Middle hull of an 80 g folding quadcopter; 30,000 a year, indoor use. Datum: ground, midway between the rotors; y aft, z up; mm.

- Front arms hinge at (±16.4, −22.7) on 3.8 stubs, z 20.4 to 22.0. Roots are 7 wide, undersides at z 24. They open 26° forward of square, fold back 104°, and hold both positions against 2.6 mN m. Side load 3 N.
- Rear arms: 4.3 bosses, 1.4 high, rise from z 11.3 at (±16.4, 22.7). Six 0.55 wires with two plugs run from each boss up into the battery bay.
- Battery, 48.5 × 19.4 × 10.2, enters from the tail: front y −18, base z 16.1. It holds against 5 N and pulls out below 15 N. Its 6.4 × 4.4 × 3.6 plug drops in ahead.
- Top shell joins at z 26.5, belly cover at z 15.1.
- Top shell's screws come from below at (±14.2, −32.2); its two snap hooks, 3 wide, reach down inside the hull's sides at y 25.2 and catch at z 16.2.
- Belly cover's screws: (±5, −20.5) and (±7.2, 25).
- Video lead, with its 5.4 × 3.4 × 1.3 plug, rises through the floor at (8, −21.8).
- Bay roof rests at z 19.5, y −10 and 7.
- Main board: z 28.8, screws (±5.2, −29.7).
- Camera bracket: z 22.5, screws (±9.3, −32.2).

Hinges, springs and a battery bay in one light piece call for injection-moulded ABS, with walls of 1 mm.

Each front stub turns in a 4.0 mm hole in a shelf 1.5 mm thick. Beside it, one wall stops the open arm and a lug stops the folded one. Between them a spring finger curves round the hinge at 5.4 mm radius, thinning from 1.8 to 1.2 mm so that it bends along its length. Its wedge tooth has 40° flanks and 0.15 mm of preload, so it presses the open arm onto its stop. About 30 mN m is expected, over ten times the 2.6 asked; a test must confirm it. Fillets ease the finger's root.

Sponsons at the rear hold the 4.5 mm sockets for the rear bosses.

A tongue in the floor, 6 × 1.8 mm, holds the battery by a 45° barb that yields to a pull, aimed at 9 N. Bosses take 1.4 mm thread-forming screws, and an open-topped holder receives the plug.

The model, in CadQuery:

```python
"""Lower shell."""

import math
import cadquery as cq

TRACK = 120  # between left and right rotors
BASE = 88  # between front and rear rotors
DROP = 18  # the rear arms stand this much lower
DECK = 29.3  # motor seat of the front arms
ARM_ANGLE = 26
ARM = 48.5  # hinge to rotor
FOLD = 104
HINGE_X = TRACK / 2 - ARM * math.cos(math.radians(ARM_ANGLE))
HINGE_Y = BASE / 2 - ARM * math.sin(math.radians(ARM_ANGLE))
DRAFT, SHUT_OFF = 1, 3  # on walls, and where the mould's halves meet in a step
WALL = 1.0
PLAY = 0.2  # between moulded faces that run or slip
PILOT, PILOT_DEPTH, CLEARANCE, COUNTERBORE, BOSS, RECESS = 1.15, 3.6, 1.6, 3.0, 3.2, 1.3
SEAM = 26.5  # top shell on lower shell
CHINE = 22.5  # widest line of the lower shell, and underside of its nose
BILGE = 18.5
BELLY_SEAM = 15.1  # lower shell on belly cover
FLOOR = BELLY_SEAM + WALL
WAIST = 12.55
TAIL = [(WAIST, 30), (9.8, 32.7), (0, 33.4)]
LOWER_NOSE = [(0, -46.0), (7.8, -45.5), (16.2, -40.9), (17, -38), (19.3, -28.6), (11, -24.5)]
CHIN, CHIN_NOTCH_Y = [(-47, 25.3), (-38, CHINE)], -45  # y, z
JOWL = [(12.1, -60), (22.8, -15)]
JOWL_Z, JOWL_RAKE = 25.6, 32
TUB_FRONT = -28
BILGE_RAKE = 20
SPONSON = [(10.8, 13.2), (20.7, 18.4), (20.7, 25.6), (10.8, 29)]
SPONSON_TOP, SPONSON_CORNER = 17.2, 1.5
SPONSON_POCKET = [(12.9, 15.7), (18.2, 18.4), (17.6, 19.2), (12.9, 19.2)]
SPONSON_ROOM = [(9.6, 18.4), (13.4, 18.4), (13.4, 19.3), (16.9, 21.8), (15.7, 23.4), (12.8, 21.3), (12.8, 27.1), (9.6, 27.1)]
KEEL_Z = 9.5
VIDEO_SLOT = (6.9, 9.1, -25, -18.6)  # in the floor, for the video lead and its plug
STERN_HALF = 11.5
SHELL_SCREWS = [(side * 14.2, -32.2) for side in (1, -1)]
BRACKET_SCREWS = [(side * 9.3, -32.2) for side in (1, -1)]
KEEL_SCREWS = [(side * 5, -20.5) for side in (1, -1)]
STERN_SCREWS = [(side * 7.2, 25) for side in (1, -1)]
STERN_BOSS_Z = 11.5
LATCH_ROOT = 18.5
LATCH_END = 33.4
LATCH_W = 6
LATCH_T = 1.8
LATCH_BARB, LATCH_RAKE = 1.2, 45
LATCH_PRELOAD = 0.4  # it still presses with the pack against its front stop and the bay's roof
PIVOT = 4.5
THRUST_D = 7.0
STUB = 4.0
SHELF_Z, SHELF_T, SHELF_R, SHELF_REACH = -0.6, 1.5, 3.0, 5.6
FINGER_R = 5.4
FINGER_W = 2.8
FINGER_TOP = 1.3
FINGER_ROOT_T = 1.8
FINGER_TIP_T = 1.2
FINGER_SIDE_FILLET, FINGER_FACE_FILLET = 0.5, 1.2  # at its root: beside it, and over and under it
DETENT_LIFT, DETENT_RAKE, DETENT_PRELOAD = 0.7, 40, 0.15  # the finger's tooth holds the arm open with about 30 mN m, and holds it folded
STOP_H, OPEN_STOP, FOLDED_STOP = SEAM - CHINE, (-4.5, 5.0), (7.3, 9.1)  # from and to, along the arm
ARM_W = 7.0
ROOT_DEPTH = 4.3
COVER_T = 1.0
BATTERY_Y = -18
BATTERY_L = 48.5
BATTERY_W = 19.4
BATTERY_H = 10.2
BATTERY_Z = FLOOR + BATTERY_H / 2
CASE_CHAMFER = 0.4
POWER_PLUG = (6.4, 4.4, 3.6)
PLUG_LIP = 0.9
BAY_SEAT = 19.5
BOARD_Z = 28.8
BOARD_SCREWS = [(side * 5.2, -29.7) for side in (1, -1)]
BOARD_POSTS = (-10, 7)


def both_sides(half):
    return [*half, *[(-x, y) for x, y in reversed(half) if x]]


def outline(points, inset=0):
    plan = cq.Workplane("XY").polyline(points).close()
    return plan.offset2D(-inset, "intersection") if inset else plan


def drafted(plan, z0, z1, draft=DRAFT):
    """The plan at z0, extruded up or down to z1 and narrowing on the way."""
    block = plan.extrude(abs(z1 - z0), taper=draft)
    return (block if z1 > z0 else block.mirror("XY")).translate((0, 0, z0))


def pin(d, z0, z1, at=(0, 0), draft=DRAFT):
    """A boss or a core pin of diameter d at z0, narrowing toward z1."""
    height, foot, way = abs(z1 - z0), cq.Vector(*at, z0), cq.Vector(0, 0, z1 - z0)
    if not draft:
        return cq.Solid.makeCylinder(d / 2, height, foot, way)
    return cq.Solid.makeCone(d / 2, d / 2 - height * math.tan(math.radians(draft)), height, foot, way)


def pad(x0, x1, y0, y1, z0, z1, draft=DRAFT):
    """A rectangular rib or pocket, narrowing from z0 toward z1."""
    return drafted(outline([(x0, y0), (x1, y0), (x1, y1), (x0, y1)]), z0, z1, draft)


def profile(points, plane, length):
    """A polygon on a plane, extruded by half the length to each side."""
    return cq.Workplane(plane).polyline(points).close().extrude(length / 2, both=True)


def pair(part):
    return part.mirror("YZ", union=True)


def turned(part, angle):
    return part.rotate((0, 0, 0), (0, 0, 1), angle)


def shelf():
    """From the front left hinge's axis, like the finger: the hull lies toward -x, and the arm folds toward +y."""
    back = -ARM_W / 2 - WALL - 0.12
    along_arm = [(SHELF_R, 0), (OPEN_STOP[1], -ARM_W / 2), (OPEN_STOP[1], back), (OPEN_STOP[0], back)]
    cos, sin = math.cos(math.radians(ARM_ANGLE)), math.sin(math.radians(ARM_ANGLE))
    corners = [(x * cos + y * sin, y * cos - x * sin) for x, y in along_arm]
    plate = drafted(outline([(-SHELF_REACH, SHELF_R), (0, SHELF_R), *corners]), SHELF_Z, SHELF_Z - SHELF_T, 0)
    return plate.union(pin(2 * SHELF_R, SHELF_Z, SHELF_Z - SHELF_T, draft=0))


def finger_plan():
    """Straight out from the hull, then a quarter turn round the hinge."""
    inner, outer, diagonal = FINGER_R - FINGER_W / 2, FINGER_R + FINGER_W / 2, math.sqrt(0.5)
    return (
        cq.Workplane("XY")
        .moveTo(-SHELF_REACH, inner)
        .lineTo(0, inner)
        .threePointArc((inner * diagonal, inner * diagonal), (inner, 0))
        .lineTo(outer, 0)
        .threePointArc((outer * diagonal, outer * diagonal), (0, outer))
        .lineTo(-SHELF_REACH, outer)
        .close()
    )


def under_flank(arm_angle, side):
    """All that lies under the flank of the tooth on which one edge of the arm's root bears."""
    edge, run, far = DECK - ROOT_DEPTH - COVER_T - CHINE, 1 / math.tan(math.radians(DETENT_RAKE)), 3 * FINGER_R
    foot, crest = [(side * (ARM_W / 2 + (z - edge - DETENT_PRELOAD) * run), z) for z in (FINGER_TOP, edge + DETENT_LIFT)]
    section = [(-side * far, SHELF_Z), (-side * far, FINGER_TOP), foot, crest, (side * far, crest[1]), (side * far, SHELF_Z)]
    return turned(profile(section, "YZ", 2 * far), arm_angle)


def detent_finger():
    """A tapered spring. Its tooth stands between the open and the folded arm, and is drawn its preload into the open one."""
    root, tip = FINGER_TOP - FINGER_ROOT_T, FINGER_TOP - FINGER_TIP_T
    return (
        drafted(finger_plan(), root, root + STOP_H, 0)
        .intersect(under_flank(-ARM_ANGLE, 1))
        .intersect(under_flank(FOLD - ARM_ANGLE, -1))
        .cut(profile([(-2, root), (FINGER_R + FINGER_W, root), (FINGER_R + FINGER_W, tip)], "XZ", 4 * FINGER_R))
    )


def finger_root():
    """The fillets with which the finger leaves the hull."""
    wall = WAIST - HINGE_X

    def view(plane, middle, across, r):
        section = (
            cq.Sketch()
            .push([(wall, middle)])
            .rect(2 * FINGER_FACE_FILLET, across)
            .rect(2 * r, across + 2 * r)
            .push([(wall + r, middle + side * (across / 2 + r)) for side in (1, -1)])
            .circle(r, mode="s")
            .clean()
        )
        return cq.Workplane(plane).placeSketch(section).extrude(2 * FINGER_R, both=True)

    beside = view("XY", FINGER_R, FINGER_W, FINGER_SIDE_FILLET)
    return beside.intersect(view("XZ", FINGER_TOP - FINGER_ROOT_T / 2, FINGER_ROOT_T, FINGER_FACE_FILLET))


def hinge_seat():
    """Shelf, detent finger and both stops."""
    side = ARM_W / 2 + 0.02
    open_stop = pad(*OPEN_STOP, -side - WALL - 0.1, -side + 0.035, SHELF_Z, STOP_H, 0.5)
    folded_stop = pad(*FOLDED_STOP, side - 0.04, side + 4.2, SHELF_Z - SHELF_T, STOP_H, 0.5)
    return (
        shelf()
        .union(detent_finger())
        .union(finger_root())
        .union(turned(open_stop, -ARM_ANGLE))
        .union(turned(folded_stop, FOLD - ARM_ANGLE))
    )


def lower_skin(inset=0):
    """The lower shell without its sponsons as one solid, or the room inside it."""
    tub, nose = both_sides([(WAIST, TUB_FRONT), *TAIL]), both_sides(LOWER_NOSE)
    lean = math.tan(math.radians(DRAFT))
    if inset:
        tray = drafted(outline(nose, inset), SEAM + 1, CHINE + inset)
        tray = tray.cut(pad(-WAIST, WAIST, -50, CHIN_NOTCH_Y + inset, CHINE, SEAM + 1))
        skin = drafted(outline(tub, inset - (SEAM + 1 - BILGE) * lean), SEAM + 1, BILGE)
    else:
        tray = drafted(outline(nose, -STOP_H * lean), CHINE, SEAM)
        skin = drafted(outline(tub, -STOP_H * lean), CHINE, SEAM)
        skin = skin.union(drafted(outline(tub, -STOP_H * lean), CHINE, BILGE))
    jowl = both_sides(JOWL)
    jowls = drafted(outline(jowl, inset * 1.2), JOWL_Z, CHINE - 1, JOWL_RAKE)
    jowls = jowls.union(drafted(outline(jowl, inset * 1.2), JOWL_Z, SEAM + 2, 0))
    chin = profile([(y, z + inset) for y, z in CHIN] + [(CHIN[1][0], BILGE), (CHIN[0][0], BILGE)], "YZ", 50)
    tray = tray.intersect(jowls).cut(chin)
    return skin.union(drafted(outline(tub, inset), BILGE, BELLY_SEAM + inset, BILGE_RAKE)).union(tray)


def sponson_span():
    front, back, foot = SPONSON[0][1] - 0.1, SPONSON[3][1] + 0.1, DECK - DROP
    return profile([(front, foot), (back, foot), (back + 0.8, SEAM), (front - 0.8, SEAM)], "YZ", 60)


def sponson():
    buttress = pad(SPONSON[0][0], WAIST + 0.2, 0, 40, DECK - DROP + PLAY, CHINE + WALL / 2, 0.5).intersect(sponson_span())
    return (
        drafted(outline(SPONSON), DECK - DROP + PLAY, SPONSON_TOP, 2)
        .faces(">X")
        .edges(">Y")
        .fillet(SPONSON_CORNER)
        .faces(">Z")
        .edges("not <X")
        .fillet(1.0)
        .union(pin(THRUST_D, DECK - DROP + 2 * PLAY, DECK - DROP, (HINGE_X, HINGE_Y)))
        .union(buttress)
        .cut(pad(0, STERN_HALF + 0.45, 0, 40, 0, BELLY_SEAM, 0.6))
    )


def sponson_room():
    """The rear left hinge socket, and the way into the bay for its wires and the snap hook."""
    (inner, front), (_, back) = SPONSON_ROOM[0], SPONSON_ROOM[-1]
    return (
        drafted(outline(SPONSON_ROOM), DECK - DROP - 1, SPONSON_TOP - WALL)
        .union(drafted(outline(SPONSON_POCKET), DECK - DROP, SPONSON_TOP - WALL - 0.1))
        .union(pin(PIVOT, DECK - DROP, SPONSON_TOP - WALL, (HINGE_X, HINGE_Y), 0.5))
        .union(pad(inner, WAIST - WALL + 0.03, front, back, BILGE + 0.5, BELLY_SEAM, 0.5))
    )


def bay_mouth():
    half = BATTERY_W / 2 + 0.2
    return pad(-half - 0.6, half + 0.6, 28, 40, SEAM + 1, FLOOR, SHUT_OFF)


def lower_fittings():
    """What stands in the lower shell: bosses, the ribs under the bay roof, and the holder into which the battery plug drops."""
    width, length, height = POWER_PLUG
    front, back = BATTERY_Y - PLUG_LIP - length - 1.2, BATTERY_Y - 0.05
    holder = (
        pad(-width / 2 - 1.1, width / 2 + 1.1, front, back, FLOOR - 0.2, BATTERY_Z + height / 2, 0.5)
        .cut(pad(-width / 2 - 0.1, width / 2 + 0.1, front + 1.05, back - 0.75, BATTERY_Z + height, BATTERY_Z - height / 2 - 0.05, 0.5))
        .cut(pad(-2.4, 2.4, front - 1, back + 1, BATTERY_Z + height, FLOOR))
    )
    bosses = [pin(BOSS + 0.2, CHINE + 0.5, BOARD_Z, at) for at in BOARD_SCREWS]
    bosses += [pin(BOSS, CHINE + 0.5, CHINE + PILOT_DEPTH + 0.7, at) for at in BRACKET_SCREWS]
    bosses += [pin(COUNTERBORE + 1.8, CHINE + 0.5, CHINE + RECESS + WALL, at) for at in SHELL_SCREWS]
    ribs = []
    for y in BOARD_POSTS:
        ribs.append(pair(pad(BATTERY_W / 2 + 0.3, WAIST - WALL, y - 0.7, y + 0.7, FLOOR - 0.2, BAY_SEAT, 0.5)))
        ribs.append(pair(pad(BATTERY_W / 2 + 0.8, WAIST - 0.3, y - 0.66, y + 0.66, BILGE - 0.5, BAY_SEAT, 0.5)))
    return [holder, *bosses, *ribs]


def chin_notch():
    return profile(both_sides([(10, BILGE), (6.6, SEAM - 0.6)]), "XZ", 4).translate((0, CHIN_NOTCH_Y - 2, 0))


def latch_slots():
    return pair(pad(LATCH_W / 2, LATCH_W / 2 + 1, LATCH_ROOT, 40, FLOOR + 1, BELLY_SEAM - 1, 0))


def latch():
    """The tongue and the rib across its root."""
    run, under = 1 / math.tan(math.radians(LATCH_RAKE)), FLOOR - LATCH_T
    foot = BATTERY_Y + BATTERY_L - BATTERY_H / 2 * math.tan(math.radians(DRAFT)) - CASE_CHAMFER - LATCH_PRELOAD * run
    crest = foot + LATCH_BARB * run
    section = [(LATCH_ROOT, under), (LATCH_END, under), (LATCH_END, FLOOR), (crest, FLOOR + LATCH_BARB), (foot, FLOOR), (LATCH_ROOT, FLOOR)]
    rib = pad(-LATCH_W - 2, LATCH_W + 2, LATCH_ROOT - 1.3, LATCH_ROOT + 0.02, BELLY_SEAM + 0.5, under - 1.2)
    return profile(section, "YZ", LATCH_W).union(rib)


def make_lower_shell():
    shell = (
        lower_skin()
        .union(pair(hinge_seat().translate((HINGE_X, -HINGE_Y, CHINE))))
        .union(pair(sponson()))
        .cut(chin_notch())
        .cut(lower_skin(WALL))
        .cut(bay_mouth())
        .cut(pair(sponson_room()))
    )
    fittings = lower_fittings()
    fittings += [pin(BOSS + 0.1, BELLY_SEAM, KEEL_Z + RECESS + WALL, at) for at in KEEL_SCREWS]
    fittings += [pin(BOSS + 0.1, BELLY_SEAM, STERN_BOSS_Z, at) for at in STERN_SCREWS]
    for fitting in fittings:
        shell = shell.union(fitting)
    shell = shell.cut(latch_slots()).union(latch())
    holes = [pin(PILOT, KEEL_Z + RECESS + WALL, KEEL_Z + RECESS + WALL + PILOT_DEPTH, at, 0.5) for at in KEEL_SCREWS]
    holes += [pin(PILOT, STERN_BOSS_Z, STERN_BOSS_Z + PILOT_DEPTH, at, 0.5) for at in STERN_SCREWS]
    holes += [pin(PILOT, CHINE, CHINE + PILOT_DEPTH, at, 0.5) for at in BRACKET_SCREWS]
    holes += [pin(PILOT, BOARD_Z, BOARD_Z - PILOT_DEPTH - 0.4, at, 0.5) for at in BOARD_SCREWS]
    holes += [hole for at in SHELL_SCREWS for hole in (pin(COUNTERBORE, CHINE, CHINE + RECESS, at), pin(CLEARANCE, CHINE, SEAM, at, 0))]
    holes += [pin(STUB, CHINE - 3, CHINE + 1, (side * HINGE_X, -HINGE_Y), 0) for side in (1, -1)]
    for hole in holes:
        shell = shell.cut(hole)
    return shell.cut(pad(*VIDEO_SLOT, FLOOR + 0.2, BELLY_SEAM - 0.2))


result = make_lower_shell()
```
